A track wheel for a mowing robot, 2,400 a year. Distances are from the track's middle plane.

- Rolls on the inner face of a rubber track at 128 mm radius. The track reaches out to 77 mm; its guide horns, 24 mm high, take up the space to 25 mm.
- A beam's side face stands at 25 mm, next to the hub.
- Turns on two bearings 20 × 47 × 14, side by side from 33 to 61 mm. Their outer rings turn with the wheel.
- A 25 × 40 × 5 shaft seal sits at 27 to 32 mm.
- A 72 mm cap closes the outside at 63 mm. Its 46.8 mm spigot reaches in 2 mm, and four M5 × 16 screws on a 61 mm circle go through its 5 mm plate.
- One wheel may carry 1,470 N, trebled over stones.
- Mud, water, grit.

At 2,400 a year a die pays for itself. Turned from solid, each wheel would start as more than 5 kg of bar; the casting needs about 1 kg.

The rim is 36 mm wide and starts at 29 mm, 4 mm clear of the horns. It drafts 1.5 degrees both ways from a parting line near the web. The web is 4 mm thick and lies towards the outside, so eight ribs about 3 mm thick and 20 mm deep brace rim and hub behind it. Eight 10 mm holes sit between the ribs.

Only the hub is machined. The bearing seat is 46.98 mm, because an outer ring that turns under a standing load must be gripped. It ends at a step down to the 40 mm seal bore, and the cap's spigot holds the bearings against that step. Bosses behind the web give the cap's screws 11 mm of thread. The metal feeds in through the bore, where machining removes the gate.

CAD program (build123d, mm):

```python
"""Wheel. z = 0 is the hub's inner face, 27 mm from the track's middle plane; z points outward."""

import math
from build123d import *

ON_BASE = (Align.CENTER, Align.CENTER, Align.MIN)


def sin(degrees):
    return math.sin(math.radians(degrees))


def cos(degrees):
    return math.cos(math.radians(degrees))


def tan(degrees):
    return math.tan(math.radians(degrees))


WHEEL_R = 128
HUB_L, HUB_R, HUB_STEP, HUB_BORE = 36, 27.5, 6, 40
RIM_FROM, RIM_TO, RIM_T = 2, 38, 5
WEB_FROM, WEB_TO, PARTING, DRAFT = 31, 35, 33, 1.5
RIBS, RIB_T, RIB_FROM = 8, 3, 11
WEB_HOLE, WEB_HOLE_R = 10, 85
WHEEL_BEARING = (20, 47, 14)  # 6204-2RS
WHEEL_SEAT = WHEEL_BEARING[1] - 0.02
CAP_D = 72
CAP_SCREW_R = 30.5
CAP_BOSS = 25


def ring(radius, count, start=0):
    return [(radius * cos(start + k * 360 / count), radius * sin(start + k * 360 / count)) for k in range(count)]


def sheet_holes(plane, thickness, d, spots):
    with Locations(*[plane.location * Pos(*spot, thickness / 2) for spot in spots]):
        Cylinder(d / 2, thickness + 1, mode=Mode.SUBTRACT)


CAP_SCREWS = ring(CAP_SCREW_R, 4)


def wheel_disc(hub_face, bore):
    """The die-cast disc, with its hub's face at that height and these corners of its bore, from the face down."""
    lean, inside = tan(DRAFT), WHEEL_R - RIM_T
    with BuildPart() as disc:
        with BuildSketch(Plane.XZ) as section:
            Polygon((HUB_R - WEB_FROM * lean, 0), (HUB_R, WEB_FROM), (inside - 0.5, WEB_FROM), (inside - 0.5 + (WEB_FROM - RIM_FROM) * lean, RIM_FROM),
                    (WHEEL_R - (PARTING - RIM_FROM) * lean, RIM_FROM), (WHEEL_R, PARTING), (WHEEL_R - (RIM_TO - PARTING) * lean, RIM_TO), (inside, RIM_TO), (inside - 2, WEB_TO),
                    (CAP_D / 2 + 4, WEB_TO), (CAP_D / 2 + 4 - (hub_face - WEB_TO), hub_face), *bore, align=None)
            fillet(section.vertices().filter_by_position(Axis.Y, WEB_FROM - 0.1, WEB_TO + 0.1).filter_by(lambda v: v.X < WHEEL_R - 1), 1.5)
        revolve(axis=Axis.Z)
        with BuildSketch(Plane.XY.offset(WEB_FROM + 1)):
            with PolarLocations((HUB_R + inside) / 2, RIBS, 180 / RIBS):
                Rectangle(inside - HUB_R + 5, RIB_T + 0.6)
        extrude(amount=RIB_FROM - WEB_FROM - 1, taper=1)
        fillet(disc.edges(Select.NEW), 1)
        with Locations(*[(x, y, CAP_BOSS) for x, y in CAP_SCREWS]):
            Cone(5, 5.3, WEB_FROM - CAP_BOSS + 1, align=ON_BASE)
        fillet(disc.edges(Select.NEW), 0.8)
        with Locations(*[(x, y, PARTING) for x, y in ring(WEB_HOLE_R, RIBS)]):
            Cylinder(WEB_HOLE / 2, 10, mode=Mode.SUBTRACT)
    return disc.part


seat = WHEEL_SEAT / 2
with BuildPart() as wheel:
    add(wheel_disc(HUB_L, [(seat + 0.5, HUB_L), (seat, HUB_L - 0.5), (seat, HUB_STEP), (HUB_BORE / 2 + 0.4, HUB_STEP), (HUB_BORE / 2, HUB_STEP - 0.7), (HUB_BORE / 2, 0)]))
    sheet_holes(Plane.XY.offset(CAP_BOSS), HUB_L - CAP_BOSS, 5, CAP_SCREWS)

result = wheel.part
```
